Grippers bolt to the last piece of a palletizing arm, which must offer the ISO 9409-1-50-4-M6 face: a 63 mm h8 pilot, a 31.5 mm H7 recess, four M6 on a 50 mm circle and a 6 mm pin hole on it. Measured up from that face, the inner ring of the output bearing is at 31 mm, with a 35 mm bore and eight M4 threads on a 45 mm circle that open into the grease behind; a fixed housing ends at 10 mm, and its 60 × 80 × 8 mm lip seal runs on this piece. It turns 8 kg of gripper and carton with up to 98 N m, in cardboard dust, and needs a mark for a 6 mm zero gauge. We build 400 a year.

The standard fixes the face, and the seal and bearing fix the other end. What remains is to join them through one another's screws. I turn the piece from C45, because a lip seal would groove aluminium, and nickel plate it against rust from handling.

The neck is the seal's 60 mm land, and a 35 mm pilot, 4 mm long, centres it in the bearing. Eight M4 screws go in from the gripper's side, sunk 12 mm deep and set 22.5° away from the M6 threads. At 6 kN each they hold 8 × 6,000 × 0.15 × 0.0225 = 162 N m by friction. Since their threads lead to grease, they go in with thread lock, which seals them. A small O-ring round each in the upper face stops only the grease that creeps across the joint: it lies clear of the screw, so it can't seal the thread.

Behind the 63 mm pilot, which is 6 mm high, is a disc 92 mm across and 3 mm thick. It runs 1 mm below the fixed housing and shields the seal from dust. The gauge slot is cut in its rim.

CAD program (CadQuery, mm):

```python
"""Tool flange."""

import math
import cadquery as cq

LEAD_IN = 0.5
EDGE_BREAK = 0.4  # on the cut edges that a hand meets
PLAY = 0.03  # off a pilot or pin that slides into an H7 bore
PITCH = {3: 0.5, 4: 0.7, 5: 0.8, 6: 1, 8: 1.25, 10: 1.5, 12: 1.75}
CLEAR = {3: 3.4, 4: 4.5, 5: 5.5, 6: 6.6, 8: 9, 10: 11, 12: 13.5}

SLOT_W, SLOT_DEPTH = 6, 4
WRIST_BOTTOM = -86
GEAR_RINGS = [(130, 21), (126, 9)]  # the gear housing's steps: diameter, height
THIN_CORD = 1.5
THIN_DEPTH = 1.2
FLANGE_O_RING = 5
CR_D = 35
CR_B = 15
CR_PCI = 45
CR_INNER_SCREWS = (CR_PCI / 2, 22.5, 360, 8)  # radius, start, angle, count
GEAR_HOUSING_H = sum(h for _, h in GEAR_RINGS)
BEARING_SUNK = 4
TOOL_SEAL = (60, 80, 8)
BEARING_TOP = WRIST_BOTTOM - GEAR_HOUSING_H - BEARING_SUNK
TOOL_Z, TOOL_DISC = -166, (92, 3)
TOOL_FACE, TOOL_RECESS, TOOL_PCD = (63, 6), (31.5, 6), 50  # ISO 9409-1-50-4-M6
FLANGE_H = BEARING_TOP - CR_B - TOOL_Z
FLANGE_ZERO = (TOOL_DISC[0] / 2 - 2, TOOL_DISC[0] / 2 + SLOT_W)  # the slot's end centres along y


def turned(*points):
    """A half section (radius, z), revolved."""
    return cq.Workplane("XZ").polyline(points).close().revolve(360, (0, 0, 0), (0, 1, 0))


def blind_hole(d, depth, drill, drilled_depth):
    """A tapped or reamed hole that goes up from z = 0, with its drill's 140 degree point."""
    r, core = d / 2, drill / 2
    point = core / math.tan(math.radians(140 / 2))
    return turned((0, -0.01), (r, -0.01), (r, depth), (core, depth), (core, drilled_depth), (0, drilled_depth + point))


def tool_flange_section():
    (face, high), (disc, thick), (recess, deep) = TOOL_FACE, TOOL_DISC, TOOL_RECESS
    neck, pilot, c, e = TOOL_SEAL[0] / 2, CR_D / 2 - PLAY / 2, LEAD_IN, EDGE_BREAK
    return [(0, deep), (recess / 2, deep), (recess / 2, c), (recess / 2 + c, 0), (face / 2 - c, 0), (face / 2, c), (face / 2, high), (disc / 2 - e, high), (disc / 2, high + e), (disc / 2, high + thick - e),
            (disc / 2 - e, high + thick), (neck, high + thick), (neck, FLANGE_H - 3), (neck - 1.5, FLANGE_H), (pilot, FLANGE_H), (pilot, FLANGE_H + 4 - c), (pilot - c, FLANGE_H + 4), (0, FLANGE_H + 4)]


# ISO 9409-1-50-4-M6
flange = turned(*tool_flange_section())

# screws to the bearing's inner ring, heads sunk from the tool's side
under = cq.Workplane(cq.Plane((0, 0, 0), (1, 0, 0), (0, 0, -1)))
flange = flange.copyWorkplane(under).polarArray(*CR_INNER_SCREWS).cboreHole(CLEAR[4], 8, FLANGE_H - 19)

# O-ring seats around the screws
seals = (
    cq.Workplane("XY", origin=(0, 0, FLANGE_H))
    .polarArray(*CR_INNER_SCREWS)
    .circle(FLANGE_O_RING / 2 + THIN_CORD)
    .extrude(-THIN_DEPTH - 0.01)
)
flange = flange.cut(seals)

# M6 threads and the pin's bore in the tool face
tap = blind_hole(6, 10, 6 - PITCH[6], 10 + 3 * PITCH[6])
ream = blind_hole(6, 7, 5.8, 7 + 1.5)
flange = flange.cut(cq.Workplane("XY").polarArray(TOOL_PCD / 2, 45, 360, 4).eachpoint(tap))
flange = flange.cut(ream.translate((TOOL_PCD / 2, 0, 0)))

# zero mark in the disc's rim
zero = (
    cq.Workplane("XY", origin=(0, sum(FLANGE_ZERO) / 2, TOOL_FACE[1]))
    .slot2D(FLANGE_ZERO[1] - FLANGE_ZERO[0] + SLOT_W, SLOT_W, 90)
    .extrude(SLOT_DEPTH)
)
flange = flange.cut(zero)

result = flange
```
